At the drive end of a linear axis, two polyurethane buffers have to stand out from the drive block to meet the slider. This part carries one of them.

- The slider must first touch the buffer 32 mm from the block's face. The buffer is 15 mm long and 10 mm across.
- The buffer's stem is 4 mm long and holds by its barb in a 5 mm hole.
- In the block, an aluminium one, there is a 6 mm hole, 9 mm deep, with a 0.4 mm chamfer.
- Its twin stands 13.4 mm away. On the other side a lug begins 5.35 mm from the hole's axis and stands 10 mm out of the block.
- Peak load about 2 kN, along the axis, in a rare crash.
- Two per axis, 2,000 a year.

The length follows from the brief: 32 − 15 = 17 mm. The lug allows a radius of 5.35 mm, so the post is 10 mm across. Inside its 0.4 mm chamfer the end is 9.2 mm across, which supports all but the rim of the buffer's face.

Turned 6061 is enough. The shoulder bears on the block over π/4 × (10² − 6.8²) = 42 mm², so 2 kN presses it with 47 MPa. Round the stem's hole the wall is π/4 × (10² − 5²) = 59 mm², or 34 MPa.

The spigot is 7 mm long and 0.03 mm over the 6 mm hole, with a tapered lead. A press fit will do because the blow only pushes the post home, and the hole's spare 2 mm makes sure that the shoulder seats first. The stem's hole is drilled 5 mm deep, 1 mm more than the stem, so the buffer also seats on its face.

The part in build123d (millimetres):

```python
"""Stop post."""

import math
from build123d import *

NZ = (0, 0, -1)
STAND = (Align.CENTER, Align.CENTER, Align.MIN)
POINT_ANGLE = 118
LEAD = 0.4  # lead-in chamfers
LENGTH = 540
STROKE = 400
OVERTRAVEL = 5
FIRST_X = (LENGTH - STROKE) / 2
BUFFER_L = 15
STEM_D = 5
STEM_L = 4
POST_D, POST_SPIGOT_D, POST_SPIGOT_L, POST_PRESS = 10, 6, 7, 0.03
SLIDER_L = 66
POST_L = FIRST_X - OVERTRAVEL - SLIDER_L / 2 - BUFFER_L


def along(point, way):
    """The place at a point, with local z along a way."""
    return Plane(origin=point, z_dir=way).location


def point_length(d):
    return d / 2 / math.tan(math.radians(POINT_ANGLE / 2))


def bore(spots, way, d, depth, lead=0):
    """Flat-bottomed or through holes."""
    with Locations(*[along(p, way) for p in spots]):
        Cylinder(d / 2, depth, align=STAND, mode=Mode.SUBTRACT)
        if lead:
            Cone(d / 2 + lead, d / 2, lead, align=STAND, mode=Mode.SUBTRACT)


def drill(spots, way, d, depth, lead=0):
    """Blind holes that end in the drill's point."""
    bore(spots, way, d, depth, lead)
    with Locations(*[along(p, way) * Pos(0, 0, depth) for p in spots]):
        Cone(d / 2, 0, point_length(d), align=STAND, mode=Mode.SUBTRACT)


def outline(points, mode=Mode.ADD):
    turn = sum(a[0] * b[1] - a[1] * b[0] for a, b in zip(points, points[1:] + points[:1]))
    Polygon(*(points if turn > 0 else points[::-1]), align=None, mode=mode)


def turned(profile):
    """A piece revolved about z from (radius, z) points."""
    with BuildPart() as piece:
        with BuildSketch(Plane.XZ):
            outline(profile)
        revolve(axis=Axis.Z)
    return piece.part


spigot, r = (POST_SPIGOT_D + POST_PRESS) / 2, POST_D / 2
with BuildPart() as post:
    add(turned([(0, -POST_SPIGOT_L), (spigot - LEAD, -POST_SPIGOT_L), (spigot, 2 * LEAD - POST_SPIGOT_L), (spigot, 0), (r, 0),
                (r, POST_L - LEAD), (r - LEAD, POST_L), (0, POST_L)]))
    drill([(0, 0, POST_L)], NZ, STEM_D, STEM_L + 1, 0.3)

result = post.part
```
